This is the left end of a box that hides a clockwork movement. We need 300 a year. Measure from the middle of its lower edge. The box is 74 mm deep outside and its walls stand 102.6 mm high. Front and back walls are 6 mm thick and end in combs. Divide the height into 27 rooms of 3.8 mm: their fingers, 3.7 mm wide, fill rooms 1, 3, 5 and so on up to 27.

A lid is glued on top, and guests may lift the box by it with 20 N. A 1.6 mm control wire passes through this wall 8.5 mm toward the front. At the outer face its centre must be free to move from 36.0 to 42.4 mm above the lower edge, and the wall must stop it at both ends. The box stands in heated rooms and its outside is on show.

The joint has to hold without screws that would show, so I answer the neighbours' combs with one of my own. It has 13 fingers of 3.7 mm at each end, in slots of 3.9 mm, which leaves 0.1 mm a side for glue. Each corner then has 26 glued faces of 6 x 6 mm, about 940 mm². A plain butt joint would glue end grain only.

The board is 6 mm mahogany, so the fingers finish flush with the neighbours. It is sawn from planed stock and the combs are cut at both ends. Even if this wall alone took the 20 N, its top edge, 62 x 6 mm between the corner slots, would see under 0.1 MPa.

The wire's 6.4 mm of travel plus its own 1.6 mm gives an 8 mm hole, centred 39.2 mm up. A round hole does for both stops, so one drill makes it.

The part in CadQuery (millimetres):

```python
"""Left wall, lying on its outer face: x toward the back, y up from the middle of the lower edge."""

import cadquery as cq

BOX_W = 74
WALL = 6
FINGER, FINGERS, FINGER_PLAY = 3.8, 27, 0.1
BOX_H = FINGER * FINGERS
STOP_HOLE_D, STOP_Y, STOP_HOLE_Z = 8, -8.5, 39.2


def finger_slots(odd):
    """Lower and upper edge of every other finger's room."""
    return [(k * FINGER - FINGER_PLAY / 2, (k + 1) * FINGER + FINGER_PLAY / 2) for k in range(odd, FINGERS, 2)]


STOP_HOLE = (STOP_Y, STOP_HOLE_Z, STOP_HOLE_D)
length = BOX_W
odd = 0
holes = [STOP_HOLE]

board = (
    cq.Workplane("XY")
    .box(length, BOX_H, WALL, centered=(True, False, False))
    .pushPoints([(side * (length - WALL) / 2, (low + high) / 2) for low, high in finger_slots(odd) for side in (-1, 1)])
    .rect(WALL, FINGER + FINGER_PLAY)
    .cutBlind(WALL)
)
for x, y, d in holes:
    board = board.cut(cq.Workplane("XY").center(x, y).circle(d / 2).extrude(WALL))

result = board
```
